One motor moves both ends of a gantry bridge. This shaft takes the torque from a pulley near the machine's middle to a drive belt at the left side, and through a coupling to a second shaft that serves the right.

Places along the shaft, from its left end:
- 0–9 mm: bearing 6002, bore 15 mm
- 29 mm: middle of the belt pulley, bore 15 mm, for a 5 × 5 × 25 mm key
- 45.5–54.5 mm: bearing 6002
- 626.5–635.5 mm: bearing 6002
- 669–683 mm: clamp hub of the driving pulley
- 693–743 mm: clamp coupling; the second shaft begins at 724 mm, and a belt 2.7 mm thick must pass between the two ends
- 1217 mm: middle of the right belt pulley, with a like key, on the second shaft, which is 15 mm thick too

Peak torque is 18.4 N·m, reversing, normally shared by both sides. The two sides should twist alike. Bearings and hubs are pushed on from the ends. 40 a year.

Everything on this shaft has a 15 mm bore and arrives from an end, so the shaft is 15 mm thick toward both ends; shoulders there would only block the bearings. Only its middle is thicker, at 18 mm. Bright C45 bar of 18 mm is sawn to length, turned, and ground to 15 mm on both sides of the thick part, which no bearing or hub has to pass. A 0.3 mm chamfer at each end leads them on.

At 712 mm long it enters the coupling by 19 mm and leaves a 12 mm gap to the second shaft, enough for the belt turned edgeways.

The only milled cut is the key seat, 25 × 5 mm and 3 mm deep, centred 29 mm from the left end. Taking the keyed section as a 12 mm round, and all 18.4 N·m on one side, the shear stress is 16 × 18,400 / (π × 12³) = 54 MPa, low for C45. The belt, at 22.3 mm radius, then pulls with 18,400 / 22.3 = 825 N. Taking twice that on the shaft, to allow for the belt's pretension, the bending moment between the two left bearings is 1,650 × 24.5 × 21 / 45.5 = 18,700 N·mm, or 110 MPa. Together that makes √(110² + 3 × 54²) = 144 MPa, under half the yield strength of C45. The driving pulley and the coupling clamp, so they need no keys and can be set at any angle.

The thick middle makes the two sides twist alike. From the driving hub, 628 mm of free shaft lead to the left key, but only 10 + 462 = 472 mm to the right one, taking the coupling as stiff. With 9.2 N·m on each side, a shaft of 15 mm throughout would twist 0.83° on the left and 0.63° on the right. So this one is 18 mm thick from 190 to 490 mm: the left side then twists like 328 + 300 × (15/18)⁴ = 473 mm of 15 mm shaft, which is 0.63° too.

The model, in CadQuery:

```python
"""Cross shaft, along x. The origin is on its axis, 623 mm from its left end."""

import cadquery as cq

FRAME = 641  # half the width of the machine's frame
UPRIGHT = 63.5
UP_IN = FRAME - UPRIGHT
PULLEY_L = 30
PULLEY_BOSS = 1.5
B6002_BORE, B6002_WIDTH = 15, 9
BEAM_X = 600
BELT_CHANNEL = 14
COUPLING_X = 95
SHAFT_GAP = 12
Y_BELT_X = UP_IN + PULLEY_BOSS + PULLEY_L / 2


def rod(d, length, start):
    return cq.Workplane("YZ", origin=start).circle(d / 2).extrude(length)


SHAFT_HALF = BEAM_X + BELT_CHANNEL + B6002_WIDTH  # to the outer face of the end bearing; the belt pulls between this bearing and the next
SHAFT_ENDS = (-SHAFT_HALF, COUPLING_X - SHAFT_GAP / 2)
ends = SHAFT_ENDS
key = -Y_BELT_X
THICK_D, THICK_FROM, THICK_L = 18, 190, 300  # counted from the left end; makes the left side as stiff as the right

keyway = (
    cq.Workplane("XY", origin=(key, 0, B6002_BORE / 2 - 3))
    .slot2D(25, 5)
    .extrude(4)
)  # DIN 6885, 5 x 5 x 25

shaft = (
    rod(B6002_BORE, ends[1] - ends[0], (ends[0], 0, 0))
    .faces("<X or >X")
    .edges()
    .chamfer(0.3)
    .union(rod(THICK_D, THICK_L, (ends[0] + THICK_FROM, 0, 0)))
    .cut(keyway)
)

result = shaft
```
